The foot of a lathe's milling stand drops over the lathe's upright pin (12.7 mm across, 31 mm tall, with a groove whose 45° upper wall is centred 17.5 mm above the seat) and carries a steel column on its front face, 38.1 mm ahead of the pin's axis. Measured from seat and pin, four 10-32 screws enter that face 11.4 mm either side of centre, 80 and 121 mm up, and reach 10.3 mm in; a nut lands on the top at 127 mm, within 9 mm of the front; a lug passes the front edge 28 mm to the right; a key, 4.76 mm wide and 72.5 mm long, stands 2.5 mm out of the seat along a line 13 mm to the right; and two 1/4-20 bolts can replace the pin, 25.4 mm before and behind it. Under drilling thrust the column tips it backwards with 11 Nm, it may weigh 1.6 kg, and 1,000 are needed a year.

The weight limit picks the material. A block that fills this space has about 450 cm³: 3.5 kg in steel, 1.2 kg in aluminium 6061. I mill it from bar, since 1,000 a year do not pay for casting patterns.

It is 50.8 mm wide, which clears the passing lug by 2.6 mm, and 76.2 mm deep, so the pin is central and the whole key lies underneath. The top stays full height for 40 mm behind the front, for the landing nut and the upper screws, then slopes down to 93 mm at the back to save weight.

The bore is reamed 34 mm deep, with 3 mm more drilled for the reamer. A 5/16-18 cone screw from the left, 17.5 mm up, pushes under the pin's wall and pulls the block down. The column's threads are 12.5 mm deep. Tipping puts 11 Nm over 47 mm, about 235 N, on the lower pair of screws.

It is anodised black, with bore and threads plugged.

The model, in FreeCAD:

```python
"""Base. Z is up from the seat; Y runs back from the front face, so the pin's axis is at Y = 38.1."""

import FreeCAD as App
import Part
from FreeCAD import Vector

INCH = 25.4
EDGE = 0.4  # chamfer at the mouth of the pin's bore
NO10_D = 4.83
NO10_DRILL = 4.0
BOLT_D = INCH / 4
BOLT_DRILL = 5.1
CONE_D = 7.94
TAP_ROOM = 3  # drilled beyond a tap or reamer
PIN_BORE, PIN_DRILL = INCH / 2, 12.4
KEYWAY_W, KEYWAY_DEPTH, KEYWAY_OFFSET = 4.82, 2.7, 13  # with room for the anodising
KEY_L = 72.5
BASE_W, BASE_DEPTH, BASE_H = 2 * INCH, 3 * INCH, 5 * INCH
BASE_TOP, BASE_BACK, BASE_CHAMFER = 40, 93, 0.8
MOUNT_Y = BASE_DEPTH / 2
MOUNT_DEPTH = 34
BOLT_SPACING, BOLT_DEPTH = 2 * INCH, 14  # for the bolts that can replace the pin
CONE_Z = 17.5
BASE_THREAD = 12.5
BED_Z = 58
BED_HOLES_X, BED_HOLES_Z = (-11.4, 11.4), (22, 63)
BED_HOLES = [(x, z) for z in BED_HOLES_Z for x in BED_HOLES_X]

X, Y, Z = Vector(1, 0, 0), Vector(0, 1, 0), Vector(0, 0, 1)


def drilled(drill, diameter, depth, position, direction):
    """A tapped or reamed hole, with its drilled end."""
    return [
        Part.makeCylinder(drill / 2, depth + TAP_ROOM, position, direction),
        Part.makeCylinder(diameter / 2, depth, position, direction),
    ]


profile = [(0, 0), (BASE_DEPTH, 0), (BASE_DEPTH, BASE_BACK), (BASE_TOP, BASE_H), (0, BASE_H)]
points = [Vector(-BASE_W / 2, y, z) for y, z in profile]
base = Part.Face(Part.makePolygon(points + points[:1])).extrude(X * BASE_W)
side_edges = [e for e in base.Edges if e.BoundBox.XLength < 1]
base = base.makeChamfer(BASE_CHAMFER, side_edges)

for x, z in BED_HOLES:
    base = base.cut(drilled(NO10_DRILL, NO10_D, BASE_THREAD, Vector(x, 0, BED_Z + z), Y))

mount = Vector(0, MOUNT_Y, 0)
base = base.cut(drilled(PIN_DRILL, PIN_BORE, MOUNT_DEPTH, mount, Z))
base = base.cut(Part.makeCone(PIN_BORE / 2 + EDGE, PIN_BORE / 2, EDGE, mount, Z))

for y in (-BOLT_SPACING / 2, BOLT_SPACING / 2):
    base = base.cut(drilled(BOLT_DRILL, BOLT_D, BOLT_DEPTH, mount + Y * y, Z))

# keyway for the whole key, open to the back
key_end = Vector(KEYWAY_OFFSET, BASE_DEPTH - KEY_L, 0)
keyway = Part.makeBox(KEYWAY_W, KEY_L, KEYWAY_DEPTH, key_end - X * (KEYWAY_W / 2))
keyway = keyway.fuse(Part.makeCylinder(KEYWAY_W / 2, KEYWAY_DEPTH, key_end))
base = base.cut(keyway)

base = base.cut(Part.makeCylinder(CONE_D / 2, BASE_W / 2, Vector(-BASE_W / 2, MOUNT_Y, CONE_Z), X))

result = base.removeSplitter()
Part.show(result)
```
